- Two of these, front and rear, hold the wires of a loose tray rack and stand on the floor of a round steam chamber.
- Chamber: 250 mm bore. The rack leaves through a 247 mm opening, lifted a little.
- Heights are from the chamber's axis. Twelve 5 mm wires run lengthwise, their centres 88.5 mm either side of the middle, at +54, +46, +4, −4, −46 and −54 mm. They are welded on.
- The trays between the wires are 179.4 mm wide over their lips. The top tray's floor is at +29 mm and its load is 40 mm high; the lowest tray's underside is at −71.5 mm.
- The rear hoop also takes an upright 5 mm stop wire on its back, in the middle, welded to the bottom and top bars.
- Load: three trays of 20 N.
- Saturated steam to 138 °C, and washing. 3,000 a year.

Flat bar, 3 × 8 mm, is chosen over round wire. A lengthwise wire lies along its 8 mm width and can be welded there as a seam; two round wires would touch at a point. Stainless 304 takes steam and washing.

- The bar is bent over its 3 mm thickness into a rectangle, 188 × 175 mm outside. Its uprights' inner faces are 91 mm from the middle, exactly where the wires end.
- All four corners have one bend radius, 20 mm at mid thickness. The lower two rest on the bore with their round outsides, so the hoop centres itself about 8 mm below the axis.
- The uprights are straight from −74 to +58 mm, which covers every wire.
- The top bar's underside is at +76.6 mm, about 7 mm over the load.
- Lifted between 3 and 13 mm, the hoop passes the 247 mm opening.
- The ends meet in the middle of the top, away from the lengthwise wires, for a butt weld. On the rear hoop the stop wire crosses this joint, so the weld is ground flush on the back before the wire is welded on.

CAD program (CadQuery, mm):

```python
"""Rack hoop. The origin is the hoop's own centre, 7.9 mm below the chamber's axis; z is up."""

import cadquery as cq

HOOP_T = 3
HOOP_B = 8
HOOP_W = 185
HOOP_H = 172
HOOP_R = 20
HOOP_GAP = 0.0005 * HOOP_W

inside = (
    cq.Workplane("XY")
    .box(HOOP_W - HOOP_T, HOOP_B, HOOP_H - HOOP_T)
    .edges("|Y")
    .fillet(HOOP_R - HOOP_T / 2)
)
gap = cq.Workplane("XY", origin=(0, 0, HOOP_H / 2)).box(HOOP_GAP, 2 * HOOP_B, 2 * HOOP_T)

result = (
    cq.Workplane("XY")
    .box(HOOP_W + HOOP_T, HOOP_B, HOOP_H + HOOP_T)
    .edges("|Y")
    .fillet(HOOP_R + HOOP_T / 2)
    .cut(inside)
    .cut(gap)
)
```
